A control glove sends a command when the thumb touches a fingertip. Each of the five tips, thumb included, needs a metal touch piece on its palm side, so we need 50 a year.

The glove's palm is leather. The narrowest fingertip is 19.5 mm wide and rounded at its end. One wire, 1.4 mm over its sheath, comes round the tip of each finger and must be joined to the piece without standing proud of the touching face. The circuit runs at 5 V and at most 5 mA.

Wearers won't look at their fingers, so a rough touch anywhere on the pad has to work. Expect sweat, and no sharp edges please.

Two discs meet however the fingers are turned, so the touch piece is a plain disc, 13 mm across. On the narrowest fingertip that leaves about 3 mm of leather on each side.

It is 2 mm brass C260, which is stiff enough to need no backing and solders easily. It is cut by laser, tumbled until the edges are round, then tinned against sweat and for the solder joint.

The wire would make a lump if it were soldered on top. So a slot 1.6 mm wide runs 5 mm in from the edge that faces the fingertip's end. The wire's bared end lies in it, within the disc's 2 mm thickness, and the solder fills the slot. The slot stops 1.5 mm short of the centre, so most of the face stays whole for touching. The disc is glued flat to the leather.

The part in build123d (millimetres):

```python
"""Contact."""

from build123d import *

CONTACT_T = 2
CONTACT_D = 13
CONTACT_SLOT = (1.6, 5)

with BuildPart() as p:
    with BuildSketch():
        Circle(CONTACT_D / 2)
        with Locations((0, CONTACT_D / 2)):
            SlotOverall(2 * CONTACT_SLOT[1], CONTACT_SLOT[0], rotation=90, mode=Mode.SUBTRACT)
    extrude(amount=CONTACT_T)

result = p.part
```
